- Free-running rear roller of a small toy that steers with its front wheels. In each turn the rollers are dragged sideways and should resist as little as possible.
- Datum: the axle's centre. Axle: fixed steel tube, 3.5 mm outside, 11.5 mm above the floor.
- The paw's inner faces beside the axle are 14 mm apart.
- The tread runs in a slot 5.8 mm wide and 24.2 mm in diameter, and must not rub there.
- Load: 1.6 N each in use, on smooth indoor floors.
- 200,000 a year, two in each toy.

Low sideways drag rules out a soft tread. Acetal slides well both on the floor and on a steel axle, so the bare roller is tread and bearing in one moulding.

The axle's height fixes the diameter at 23 mm. The tread is 4.8 mm wide and crowned by 0.6 mm, so it meets the floor near its middle and has no sharp edge to catch when it skids.

The hub is 13.5 mm long, nearly the full width between the paw's faces. With a 3.7 mm bore on the 3.5 mm axle, the roller can tilt by 0.2 / 13.5, or 0.17 mm at the tread. With 0.25 mm of end play that makes 0.42 mm, inside the 0.5 mm free on each side of the slot.

A 1.6 mm web joins hub and rim and keeps the sections thin enough to mould without sinks. The gate is on the web, so there is no gate scar on the tread, nor on the hub's ends, which run against the paw's faces in each turn.

CAD program (OpenSCAD, mm):

```openscad
// Roller.

$fn = 96;

WHEEL_D = 23;
AXLE_D = 3.5;
AXLE_L = 16;

bore = AXLE_D / 2 + 0.1;
hub = 3.1;
rim = WHEEL_D / 2;
half = AXLE_L / 2 - 1.25;

crown = 0.6;      // bulge of the tread
tread = 2.4;      // half the tread's width
crown_r = (tread * tread + crown * crown) / (2 * crown);
crown_a = asin(tread / crown_r);
crown_steps = 24;

module profile() {
    side = [
        [rim - crown, tread],
        [rim - 2.2, tread],
        [rim - 2.3, 0.8],
        [hub + 0.1, 0.8],
        [hub, half],
        [bore + 0.3, half],
        [bore, half - 0.3]
    ];
    polygon(concat(
        side,
        [for (i = [len(side) - 1 : -1 : 0]) [side[i][0], -side[i][1]]],
        [for (i = [1 : crown_steps - 1])
            let (a = crown_a * (2 * i / crown_steps - 1))
            [rim - crown_r + crown_r * cos(a), crown_r * sin(a)]]
    ));
}

rotate_extrude() profile();
```
